A black stroke sweeps up the right flank of a white delivery robot, and this part is its front length. It lies on the ABS front shell, whose outer half width is 265 mm at 254 mm above the floor, 266 at 380 and 258 at 520; the flank also curves in plan. The shell's lower edge is at 252 mm. Its visible rear edge lies 3.6 mm ahead of the robot's mid-depth, where the stroke continues on the rear shell between about 487 and 560 mm high. Either shell must come off alone. Luggage brushes past, and no fixings may show. 2,000 a year.

The flank curves both ways, so a flat strip would lift at its ends. I mould the piece in ABS to the shell's own surface; with the same plastic on both sides, warmth doesn't strain the bond.

Tape holds it, with 0.1 mm allowed for the bond, so the shell needs no holes and no screw shows. The strip is 3.5 mm thick. A plain rim would have no draft and end in a sharp outer edge, 3.6 mm proud of the shell, on which luggage can catch. So the rim has 1 degree of draft, narrowing outward, and its long edges and foot have a 1 mm radius. Only the cut at the seam keeps a crisp edge, because the rear length lies flush behind it, less than 1 mm away. I ask the designer of that length for the same draft and radius; otherwise its sharp edges would stand out beside these rounded ones.

It starts 254 mm above the floor, 2 mm over the shell's edge, where it is 44 mm wide. From there it leans rearward and ends in a straight cut at the seam, 3.6 mm ahead of mid-depth, to which the draft adds up to 0.2 mm. Because nothing crosses that line, either shell can be taken off with its own length of the stroke. The black is moulded in, so scratches from luggage don't show white.

The model, in build123d:

```python
"""Right front strip."""

import functools
import math
from build123d import *

BODY_ROWS = ((240, 265, 258, 258), (380, 266, 254, 249), (520, 258, 246, 240), (660, 245, 236, 231), (800, 229, 226, 222), (940, 206, 214, 213))
BODY_FULL = (4, 4.5)
BODY = (BODY_ROWS, BODY_FULL)
DRAFT = 1
SEAM, LIP = 0.6, 3  # shadow gap and lap between half shells
STRIP_FORE = ((-140, 254), (-112, 360), (-62, 470), (20, 590), (120, 690), (240, 772))  # y, z
STRIP_AFT = ((240, 672), (150, 636), (60, 560), (-22, 460), (-72, 356), (-96, 254))
STRIP_X, STRIP_T, STRIP_R = 254, 3.5, 1  # where the outline is true, just inside the flank; thickness; radius of the outer edge
FAR = 1200


def slab(x=(-FAR, FAR), y=(-FAR, FAR), z=(-FAR, FAR)):
    return Solid.make_box(x[1] - x[0], y[1] - y[0], z[1] - z[0], Plane((x[0], y[0], z[0])))


def half_plan(half, depth, full, inset=0.0, lean=0.0):
    """Points of half a rounded square, from +x to -x, moved inward by inset; lean is the draft from its ends."""
    points = []
    for k in range(17):
        c, s = math.cos(k * math.pi / 16), math.sin(k * math.pi / 16)
        r = (abs(c) ** full + s ** full) ** (-1 / full)
        u, v = r * c, r * s
        normal = Vector(math.copysign(abs(u) ** (full - 1), u) / half, v ** (full - 1) / abs(depth)).normalized()
        points.append(Vector((half - lean * abs(depth) * v) * u - inset * normal.X, math.copysign(abs(depth) * v - inset * normal.Y, depth)))
    return points


def plan(z, half, front, back, full, inset=0.0, side=0, lean=DRAFT, tilt=0.0):
    """The outline at height z; side -1 or 1 gives only the front or the rear half."""
    edges, slope = [], math.tan(math.radians(lean))
    for way, depth, power in ((-1, front, full[0]), (1, back, full[1])):
        if side != -way:
            points = [Vector(p.X, p.Y, z + p.Y * tilt) for p in half_plan(half, way * depth, power, inset, slope)]
            step = depth * math.tan(math.pi / 16) * 0.99
            edges.append(Edge.make_spline(points, [Vector(-slope, k * way, k * way * tilt) * step for k in (1, -1)], parameters=list(range(17)), scale=False))
    return Wire(edges + [Edge.make_line(points[-1], points[0])] * abs(side))


@functools.cache
def skin(shape, inset=0.0, side=0):
    """The solid inside the body's skin, moved inward by inset."""
    rows, full = shape
    return Solid.make_loft([plan(*row, full, inset, side) for row in rows])


def strip_outline(inset=0.0):
    """The stroke's outline, moved inward by inset."""
    ring = [Vector(p) for p in STRIP_FORE + STRIP_AFT]
    ways = [(b - a).normalized() for a, b in zip(ring, ring[1:] + ring[:1])]
    inward = [Vector(way.Y, -way.X) for way in ways]
    ring = [p + (one + other) * (inset / (1 + one.dot(other))) for p, one, other in zip(ring, inward[-1:] + inward, inward)]
    fore, aft = (Edge.make_spline(points) for points in (ring[:len(STRIP_FORE)], ring[len(STRIP_FORE):]))
    return Wire([fore, Edge.make_line(fore @ 1, aft @ 0), aft, Edge.make_line(aft @ 1, fore @ 0)])


@functools.cache
def side_strip(seam):
    """Each stroke is parted at the shells' seam, so that either shell comes off alone. Its rim narrows outward by the draft."""
    rims = [Plane.YZ.offset(STRIP_X + rise) * strip_outline(rise * math.tan(math.radians(DRAFT))) for rise in (0, 20)]
    ahead = Pos(STRIP_X, seam) * Rot(0, 0, -DRAFT) * slab(y=(-FAR, 0))  # the cut at the seam has the draft too
    with BuildPart() as strip:
        add(skin(BODY, -0.1 - STRIP_T) & (Solid.make_loft(rims, ruled=True) & ahead))
        fillet(strip.faces().sort_by(Axis.X)[-1].edges().sort_by(Axis.Y)[:-1], STRIP_R)  # all but the edge at the seam, where the rear length lies flush
        add(skin(BODY, -0.1), mode=Mode.SUBTRACT)  # bonded on with tape
    return strip.part


def make_left_front_strip():
    return side_strip(-SEAM - LIP)


result = mirror(make_left_front_strip(), Plane.YZ)
```
